At each end of a conveyor bed, both posts need a bracket for a pull handle and, at the discharge end only, for two pins that carry a carton stop. One design must serve left and right.

Datum: the post's centre line, at the height of two M8 screws that enter its front and back faces.

- The post is 45 mm square and painted; its cap begins 61.6 mm up.
- The pins have M8 threads and point across the bed. They stand 55 mm out from the post's centre line, along the bed, at 46 mm above and below datum. They seat on a face 19.5 mm towards the bed.
- The handle is welded on the side away from the bed.

Loads: 300 N on the handle. A runaway carton puts 3,320 N on the upper pin; a lasting set of 1 mm is then allowed. 6,000 a year, too few for a press tool. Damp docks.

The bracket wraps three sides of the post, so the post's shape and not just two screws holds it square. The open side faces the bed, and it slides on from outside with 0.4 mm of gap for paint.

One side runs on and bends out into a flange for the pins, reaching 67 mm from the post's centre. Everything is symmetrical about the screws' height, so turning the bracket over makes it the other hand. It is 122 mm high and ends just under the cap.

At 6,000 a year, laser cutting and a press brake need no special tool. The sheet is 4 mm S235, which welds well to the handle. The worst strike will still yield it locally; I expect a set of about 0.5 mm, inside the allowance but to be tested. Zinc plate goes on after welding.

CAD program (CadQuery, mm):

```python
"""Handle bracket. Wraps three sides of a post about the z axis, open to +x; the flange for the stop's pins points to -y."""

import cadquery as cq

POST = 45
TUBE_R = 4
SCREW_HOLE = 9
WRAP_T, WRAP_R, WRAP_GAP = 4, 4, 0.4  # the handle bracket carries the package stop
FLANGE_IN = 1  # from the post's inner face to the flange's
HANDLE_H = 122
FLANGE_OUT, FLANGE_CORNER_R, PIN_OUT, PIN_SPAN = 67, 3, 55, 92
PIN_HOLE = 8.2
WRAP_END = POST / 2 - TUBE_R
WRAP = POST / 2 + WRAP_GAP + WRAP_T

inside = WRAP - WRAP_T
flange = POST / 2 + FLANGE_IN
outer_r = WRAP_R + WRAP_T

# section of the bent sheet
section = (
    cq.Workplane("XY", origin=(0, 0, -HANDLE_H / 2))
    .moveTo(WRAP_END, WRAP)
    .lineTo(-WRAP + outer_r, WRAP)
    .tangentArcPoint((-outer_r, -outer_r))
    .lineTo(-WRAP, -WRAP + outer_r)
    .tangentArcPoint((outer_r, -outer_r))
    .lineTo(flange - WRAP_T - WRAP_R, -WRAP)
    .tangentArcPoint((WRAP_R, -WRAP_R))
    .lineTo(flange - WRAP_T, -FLANGE_OUT)
    .lineTo(flange, -FLANGE_OUT)
    .lineTo(flange, -inside - outer_r)
    .tangentArcPoint((-outer_r, outer_r))
    .lineTo(-inside + WRAP_R, -inside)
    .tangentArcPoint((-WRAP_R, WRAP_R))
    .lineTo(-inside, inside - WRAP_R)
    .tangentArcPoint((WRAP_R, WRAP_R))
    .lineTo(WRAP_END, inside)
    .close()
)

# corners of the flange and of the wrap's free end
bracket = (
    section.extrude(HANDLE_H)
    .edges("|X").edges("<Y").fillet(FLANGE_CORNER_R)
    .edges("|Y").edges(">Y").fillet(FLANGE_CORNER_R)
)

screw_hole = cq.Workplane("XZ").circle(SCREW_HOLE / 2).extrude(WRAP, both=True)
pin_holes = (
    cq.Workplane("YZ")
    .pushPoints([(-PIN_OUT, PIN_SPAN / 2), (-PIN_OUT, -PIN_SPAN / 2)])
    .circle(PIN_HOLE / 2)
    .extrude(POST)
)

result = bracket.cut(screw_hole).cut(pin_holes)
```
